The tether guide of a sewer camera's reel has two parallel side plates, with rollers and a sprung arm turning between them. Each needs an axle, which also ties the plates together.

- The plates are 3 mm thick and stand 42 mm apart. At each axle they have 4.5 mm holes in line.
- The turning parts have 8.1 mm bores and are 41.4 mm wide.
- The worst load is 230 N across the middle, from the tether bending over a roller.
- Wet grit from the tether gets in.
- The outside of the plates should stay nearly flat, and the guide must come apart for cleaning.
- 600 a year.

A long bolt with a nut would do the tying, but it would clamp the plates against the rollers. I make a solid pin whose length sets the gap: 42 mm, which leaves the turning parts 0.6 mm of end play.

Its ends butt on the plates, and an M4 thread 9 mm deep in each end takes a low-headed screw from outside. So the plates need no large bores, and either one comes off alone.

The diameter is 8 mm, 0.1 mm under the bores. With 230 N in the middle the bending stress is 230 x 42 / 4 / 50 = 48 MPa, far below what stainless 303 bears. The steel doesn't rust in the wet and turns quickly from bar. The surface is ground, since the rollers run directly on it, and the edges have 0.4 mm chamfers.

The part in build123d (millimetres):

```python
"""Guide pin. Tie between the side plates, and axle of a roller or of the sprung arm; z runs along it from its middle."""

from build123d import *

PZ = (0, 0, 1)
SIDES = (-1, 1)
BASE = (Align.CENTER, Align.CENTER, Align.MIN)
CUT = Mode.SUBTRACT
PITCH = {1.6: 0.35, 2: 0.4, 2.5: 0.45, 3: 0.5, 4: 0.7, 5: 0.8, 6: 1, 8: 1.25, 10: 1.5}
END_TAP = (4, 9)
GUIDE_W = 42
ROLLER_PIN = 8


def place(point, z=PZ, x=None):
    return Location(Plane(origin=point, z_dir=z, x_dir=x))


def both(size, centre=0):
    return centre - size / 2, centre + size / 2


def outline(points, r=0):
    """A polygon; r rounds all corners, a third number in a point only that one."""
    flat = [p[:2] for p in points]
    clockwise = sum(a[0] * b[1] - a[1] * b[0] for a, b in zip(flat, flat[1:] + flat[:1])) < 0
    with BuildSketch() as shape:
        Polygon(*(flat[::-1] if clockwise else flat), align=None)
        for p in points:
            if radius := (p[2] if len(p) > 2 else r):
                fillet(shape.vertices().sort_by_distance((p[0], p[1], 0))[0], radius)
    return shape.sketch


def turn(profile, mode=Mode.ADD):
    """Revolves a profile of (radius, z) about Z."""
    revolve(Plane.XZ * outline(profile), Axis.Z, mode=mode)


def drill(points, way, d, depth):
    with Locations(*[place(p, way) for p in points]):
        Cylinder(d / 2, depth, align=BASE, mode=CUT)


def tap(points, way, m, depth, through=False):
    """A tapped hole; a blind one has three pitches of core hole below the thread."""
    drill(points, way, m, depth)
    if not through:
        drill(points, way, m - PITCH[m], depth + 3 * PITCH[m])


def sleeve_profile(bore, d, z, c=0.3):
    """A ring with its outer edges chamfered by c."""
    return [(bore / 2, z[0]), (d / 2 - c, z[0]), (d / 2, z[0] + c), (d / 2, z[1] - c), (d / 2 - c, z[1]), (bore / 2, z[1])]


d = ROLLER_PIN
length = GUIDE_W
end_tap = END_TAP

with BuildPart() as rod:
    turn(sleeve_profile(0, d, both(length), 0.4))
    for s in SIDES:
        tap([(0, 0, s * length / 2)], (0, 0, -s), *end_tap)

result = rod.part
```
